Needed: a closure for the rear end of a track beam that also braces the drive motor's mounting plate. The machine is a tracked drainage robot; 120 pieces a year.

Measured from the centre of the beam's end:

- The beam is a steel hollow section, 80 mm wide and 60 mm high with 5 mm walls, cut square.
- The motor plate, 20 mm thick, is welded flat against the beam's inboard side, 40 mm from centre, and runs on rearward past the end. At the end it covers heights from −22 to +80 mm.
- Track pull acts outboard of the plate and presses it sideways at the beam's end with up to 6.4 kN, in either direction.
- The beam gets wet inside and must drain.
- Behind the end, the first 12 mm are free.

The sideways push would bend the beam's 5 mm side wall. A plate across the open end takes it in its own plane instead: 6.4 kN over the 50 × 8 mm that the drain hole leaves is 16 MPa. So this is a flat 8 mm S235 blank, laser cut, welded on and powder coated.

It matches the beam's 80 × 60 mm outline. On the inboard side a triangular ear rises 48 mm above the beam, 28 mm wide at its foot, and gives the motor plate a weld above the beam as well. Its tip is 78 mm over the centre, just under the plate's edge at 80 mm, so there is room for the weld to end.

A 10 mm hole low in the middle drains the beam. Its lower edge is 3 mm above the beam's inner floor, so water up to 3 mm deep can stay. As drawn, the cap thus misses the need to drain: the hole must move down 3 mm, to 20 mm below the centre, which brings its lower edge level with the floor.

CAD program (OpenSCAD, mm):

```openscad
// Beam cap. The origin is in the middle of its thickness, 4 mm behind the beam's end; y points up and -x inboard.

$fn = 96;

BEAM_W = 80;
BEAM_H = 60;
GUSSET_T = 8;
BEAM_CAP_EAR = [28, 48];  // the cap that shuts the beam's tail rises along the motor plate

eps = 0.01;

x = -BEAM_W / 2;
top = BEAM_H / 2;

difference() {
    linear_extrude(GUSSET_T, center = true)
        polygon([
            [x, -top],
            [-x, -top],
            [-x, top],
            [x + BEAM_CAP_EAR[0], top],
            [x, top + BEAM_CAP_EAR[1]]
        ]);
    translate([0, GUSSET_T + 5 - top, 0])
        cylinder(h = GUSSET_T + 2 * eps, r = 5, center = true);  // drain
}
```
